This is the back half of a humanoid robot's torso cover, 30 a year, which also carries a 22 mm emergency stop button that people slap downward with up to 300 N; measure from the middle of the line between the shoulders. The button needs a level seat 24 mm up and 113 mm back, with 38 mm free below it and a ring nut. The front half meets this one on the plane through the shoulders, with pilot holes for 4.2 mm tapping screws at 100 mm to each side and 246 down, 128 and 106 down, and 80 and 74 up; fixed 105 mm drums stand on the shoulder axis at each side, a belly cover ends 273.5 mm down, a top plate lies 105 mm up on four standoffs on a 62 mm circle, and the electronics inside need air.

The shell is a large curved skin with a pod, deep screw wells and dished sockets, wanted 30 times a year. Sintered PA12, painted, makes it in one piece without a tool.

The skin is 2.5 mm thick. The button sits on a pod with 2.5 mm walls and a 4 mm top that grows out of the back, so a slap passes into the shell over the pod's whole height. Its top has a 22.3 mm hole, and its underside slopes back into the shell at 30°. The pod is open to the inside, which gives room for the button's body, nut and lead.

Six 13 mm bosses hold the screws. Their heads go down 9 mm wells to within 4 mm of the joint, so 16 mm screws reach 12 mm into the front half.

Each shoulder drum stands in a 107 mm opening, 1 mm clear all round, with a flared socket. The lower edge leaves 0.5 mm to the belly cover, and a 76 mm opening at the top clears the standoffs. The roof round that opening lies 103 mm up, 2 mm below the top plate. At 105 mm it would have no gap: sintering can leave it 0.3 mm high and paint adds about 0.1 mm, so the shell could jam as it slides in. Now about 1.6 mm stays free even then. The front half's designer is asked to lower that half's roof by the same 2 mm, inside and out, so that it slides in too and the halves meet flush. Six slots of 110 x 4 mm let cool air in. They lie 127 to 185 mm down, below the chest's circuit board and the shoulder drives, so the warm air can't leave by them: it goes out round the drums and under the top plate.

The part in build123d (millimetres):

```python
"""Torso rear. z = 0 is the floor: the middle of the line between the shoulders lies at (0, 0, 976). The robot's back looks toward +y."""

import math
from bisect import bisect
from functools import cache
from itertools import accumulate
from typing import NamedTuple
from build123d import *

SHOULDER_Z = 976
WALL = 2.5
TORSO_ROWS = [(678, 86, -78, 52, 3), (688, 102, -89, 59, 3.2), (704, 113, -96, 64, 3.4), (760, 125, -99, 68, 3.5), (810, 137, -102, 74, 3.5), (860, 150, -105, 82, 3.5), (915, 164, -108, 88, 3.5),
              (976, 168, -109, 90, 3.5), (1015, 167, -105, 86, 3.4), (1036, 158, -97, 80, 3.2), (1058, 125, -80, 70, 3.2), (1079, 90, -58, 58, 3.4)]  # the roof lies 2 below the top plate, which stands at TORSO_TOP
TORSO_LOW, TORSO_TOP = 703, 1081
DRUM_D = 105
YOKE_Z = 912
YOKE_FRONT = 67
YOKE_SCREWS = (112, 18)
SOCKET_X, SOCKET_DEEP, SOCKET_FLARE = 148, 22, 12  # each shoulder drum stands in a dished socket
TORSO_SCREWS = [(100, 730), (128, 870), (80, 1050)]
SHIELD = [(0, 1017), (60, 1016), (104, 1008), (103, 960), (77, 800), (73, 716)]
SHIELD_SEAT = -84
SHIELD_GAP = 2
STOP_Y, STOP_Z, PANEL_HOLE = 113, 1000, 22.3  # 22 mm operators; the stop button is struck downward, between the robot's wheels and the castors behind them, so the blow can't tip the robot
STOP_POD, STOP_WALL = (52, 58, 30), 4  # width, height, and slope of the underside; its top
TOP_STUDS = 62
UP = (Align.CENTER, Align.CENTER, Align.MIN)
DOWN = (Align.CENTER, Align.CENTER, Align.MAX)
UPRIGHT = Plane((0, 0, 0), x_dir=(0, 0, 1), z_dir=(0, 1, 0))  # rows along z, from and to in y
PITCH = {2: 0.4, 3: 0.5, 4: 0.7, 5: 0.8, 6: 1, 8: 1.25, 10: 1.5}
CLEAR = {2: 2.4, 3: 3.4, 4: 4.5, 5: 5.5, 6: 6.6, 8: 9, 10: 11}


class Holes(NamedTuple):
    """Holes into a face whose z points out of the piece. kind: plain, through, tapped, tapped through, reamed, dowel or dowel through. head: counterbore (d, depth); sink: countersink's diameter."""

    face: Plane
    points: list
    d: float
    depth: float
    kind: str = "through"
    head: tuple = None
    sink: float = 0

    def seats(self, lift=0):
        """Where a screw in each hole bears."""
        return [Location(self.face) * Pos(x, y, lift - (self.head[1] if self.head else 0)) for x, y in self.points]

    def threads(self):
        return [{"male": False, "d": self.d, "pitch": PITCH[self.d], "from": tuple(p.position), "to": tuple((p * Pos(0, 0, -self.depth)).position)} for p in self.seats()]


def drill(*sets):
    for h in sets:
        with Locations(*(Location(h.face) * Pos(x, y) for x, y in h.points)):
            Cylinder(h.d / 2, h.depth, align=DOWN, mode=Mode.SUBTRACT)
            if h.kind == "tapped":
                Cylinder((h.d - PITCH[h.d]) / 2, h.depth + 2 * PITCH[h.d], align=DOWN, mode=Mode.SUBTRACT)
            if h.kind == "dowel":
                Cylinder(h.d / 2 - 0.1, h.depth + 1, align=DOWN, mode=Mode.SUBTRACT)
            if h.head:
                Cylinder(h.head[0] / 2, h.head[1], align=DOWN, mode=Mode.SUBTRACT)
            if h.sink:
                Cone(0, h.sink / 2, h.sink / 2, align=DOWN, mode=Mode.SUBTRACT)


def top(z):
    return Plane.XY.offset(z)


def front(y):
    """A face that looks toward -y, with the piece's x and z."""
    return Plane.XZ.offset(-y)


def back(y):
    """A face that looks toward +y; its x runs against the piece's."""
    return Plane((0, y, 0), x_dir=(-1, 0, 0), z_dir=(0, 1, 0))


def left(x):
    """A face that looks toward +x, with the piece's y and z."""
    return Plane.YZ.offset(x)


def paired(points):
    return [(side * x, y) for x, y in points for side in (1, -1)]


def block(x0, x1, y0, y1, z0, z1, mode=Mode.ADD):
    with Locations(((x0 + x1) / 2, (y0 + y1) / 2, (z0 + z1) / 2)):
        return Box(abs(x1 - x0), abs(y1 - y0), abs(z1 - z0), mode=mode)


def posts(face, points, d, length, mode=Mode.ADD):
    """Round posts that stand on a face."""
    with Locations(*(Location(face) * Pos(x, y) for x, y in points)):
        Cylinder(d / 2, length, align=UP, mode=mode)


def inset(outline, by):
    return Face(outline.faces()[0].outer_wire().offset_2d(-by))


def prism(face, outline, length):
    """A solid that stands on a face."""
    return Solid.extrude(face * outline.faces()[0], face.z_dir * length)


def sin(degrees):
    return math.sin(math.radians(degrees))


def cos(degrees):
    return math.cos(math.radians(degrees))


def both_sides(points):
    """A closed outline from its half at +x."""
    return [*points, *((-x, y) for x, y in points[::-1] if x)]


def toward(at, way):
    """A place whose z axis points the given way."""
    return Location(Plane(at, x_dir=(0, 1, 0) if abs(Vector(way).X) > 0.9 else (1, 0, 0), z_dir=way))


def section(x, half, z0, z1, n):
    """A full ellipse across X: n = 2 is a true one, 6 is nearly square."""
    mid, edges = (z0 + z1) / 2, []
    for high in (z1 - mid, z0 - mid):
        turns = [k * math.pi / 400 for k in range(401)]
        fine = [Vector(x, half * math.copysign(abs(math.cos(t)) ** (2 / n), math.cos(t)), mid + high * (abs(math.sin(t)) ** (2 / n) if 0 < k < 400 else 0)) for k, t in enumerate(turns)]
        run = [0, *accumulate((b - a).length for a, b in zip(fine, fine[1:]))]
        spots = [(bisect(run, s := run[-1] * k / 12) - 1, s) for k in range(1, 12)]
        points = [fine[0], *(fine[i] + (fine[i + 1] - fine[i]) * ((s - run[i]) / (run[i + 1] - run[i])) for i, s in spots), fine[-1]]
        ways = [Vector(0, 0, way * high).normalized() * (run[-1] / 12) for way in (1, -1)]
        edges.append(Edge.make_spline(points, ways, parameters=list(range(13)), scale=False))
    return Wire(edges)


def even(rows, count=20):
    """Rows at even steps, on curves that pass through the given ones and never overshoot them."""
    steps = [math.hypot(b[0] - a[0], max(abs(v - u) for u, v in zip(a[1:4], b[1:4]))) for a, b in zip(rows, rows[1:])]
    rates = [[(v - u) / h for u, v in zip(a, b)] for a, b, h in zip(rows, rows[1:], steps)]
    slopes = [rates[0], *([2 * p * q / (p + q) if p * q > 0 else 0 for p, q in zip(a, b)] for a, b in zip(rates, rates[1:])), rates[-1]]
    out = []
    for i in range(count):
        s, k = i * sum(steps) / (count - 1), 0
        while k < len(steps) - 1 and s > steps[k]:
            s, k = s - steps[k], k + 1
        t, h = s / steps[k], steps[k]
        out.append([(1 + 2 * t) * (1 - t) ** 2 * a + t * (1 - t) ** 2 * h * p + t * t * (3 - 2 * t) * b + t * t * (t - 1) * h * q for a, b, p, q in zip(rows[k], rows[k + 1], slopes[k], slopes[k + 1])])
    return out


def body(rows, at, wall=0, open_ends=(False, False)):
    """A smooth solid through rows. With a wall: the room inside it, which runs 1 past an open end."""
    rows = even(rows)
    if wall:
        moved = []
        for k, row in enumerate(rows):
            a, b = rows[max(k - 1, 0)], rows[min(k + 1, len(rows) - 1)]
            slopes = [(b[i] - a[i]) / (b[0] - a[0]) * way for i, way in ((1, 1), (2, -1), (3, 1))]
            mean = (2 * slopes[0] + slopes[1] + slopes[2]) / 4
            along = wall * mean / math.hypot(1, mean)
            inward = [max(wall * math.hypot(1, s) - s * along, 0) for s in slopes]
            moved.append([row[0] + along, row[1] - inward[0], row[2] + inward[1], row[3] - inward[2], row[4]])
        for k, way, is_open in ((0, 1, open_ends[0]), (-1, -1, open_ends[1])):
            moved[k][0] = rows[k][0] + way * (-1 if is_open else wall)
        rows = moved
    return Solid.make_loft([at * section(*row) for row in rows])


def rounded_outline(points, radius):
    with BuildSketch(mode=Mode.PRIVATE) as outline:
        Polygon(*points, align=None)
        fillet(outline.vertices(), radius)
    return outline.sketch


@cache
def torso_skin(wall=0):
    return body(TORSO_ROWS, UPRIGHT, wall)


@cache
def shield():
    return rounded_outline(both_sides(SHIELD[1:]), 24)


@cache
def torso_hull():
    with BuildPart(mode=Mode.PRIVATE) as hull:
        add(torso_skin())
        add(torso_skin(WALL), mode=Mode.SUBTRACT)
    return hull.part


def shoulder_sockets(wall, mode):
    r = DRUM_D / 2 + 1 + wall
    with Locations(*(toward((side * (SOCKET_X - wall / 2), 0, SHOULDER_Z), (side, 0, 0)) for side in (1, -1))):
        Cone(r - 0.5, r + SOCKET_FLARE, SOCKET_DEEP, align=UP, mode=mode)


def torso_half(way):
    """The front (-1) or rear (1) shell with its screw bosses."""
    add(torso_hull())
    with BuildPart(mode=Mode.PRIVATE) as inside:
        posts(front(120), paired(TORSO_SCREWS), 13, 240)
        shoulder_sockets(WALL, Mode.ADD)
        if way < 0:
            posts(front(-YOKE_FRONT), paired([(YOKE_SCREWS[0], YOKE_Z + YOKE_SCREWS[1])]), 11, 60)
            add(prism(front(SHIELD_SEAT + 3), inset(shield(), -SHIELD_GAP - 2.2), 50))
        add(torso_skin(WALL / 2), mode=Mode.INTERSECT)
    add(inside.part)
    block(-200, 200, 0, way * 150, TORSO_LOW, 1200, Mode.INTERSECT)
    shoulder_sockets(0, Mode.SUBTRACT)
    posts(left(-200), [(0, SHOULDER_Z)], DRUM_D + 2, 400, Mode.SUBTRACT)
    posts(top(TORSO_TOP - 10), [(0, 0)], TOP_STUDS + 14, 20, Mode.SUBTRACT)


TORSO_TIES = Holes(back(120), paired(TORSO_SCREWS), CLEAR[4], 120, head=(9, 116))
STOP_SEAT = Holes(top(STOP_Z), [(0, STOP_Y)], PANEL_HOLE, STOP_WALL)


def stop_pod(wall=0):
    """It carries the stop button on the back."""
    wide, high, slope = STOP_POD
    with BuildPart(mode=Mode.PRIVATE) as pod:
        with BuildSketch(top(STOP_Z - STOP_WALL * bool(wall))):
            with Locations((0, STOP_Y - wide / 2)):
                SlotCenterToCenter(wide, wide - 2 * wall, rotation=90)
        extrude(amount=-2 * high)
        split(bisect_by=Plane((0, STOP_Y + wide / 2, STOP_Z - high), z_dir=(0, -sin(slope), cos(slope))).offset(wall))
        block(-wide, wide, 0, STOP_Y - wide, 0, STOP_Z + 1, Mode.SUBTRACT)
    return pod.part


with BuildPart() as shell:
    torso_half(1)
    add(stop_pod() - torso_skin(WALL / 2))
    add(stop_pod(WALL), mode=Mode.SUBTRACT)
    drill(TORSO_TIES, STOP_SEAT)
    with BuildSketch(back(50)):
        with Locations((0, 820)), GridLocations(1, 11, 1, 6):
            SlotOverall(110, 4)  # vents
    extrude(amount=50, mode=Mode.SUBTRACT)

result = shell.part
```
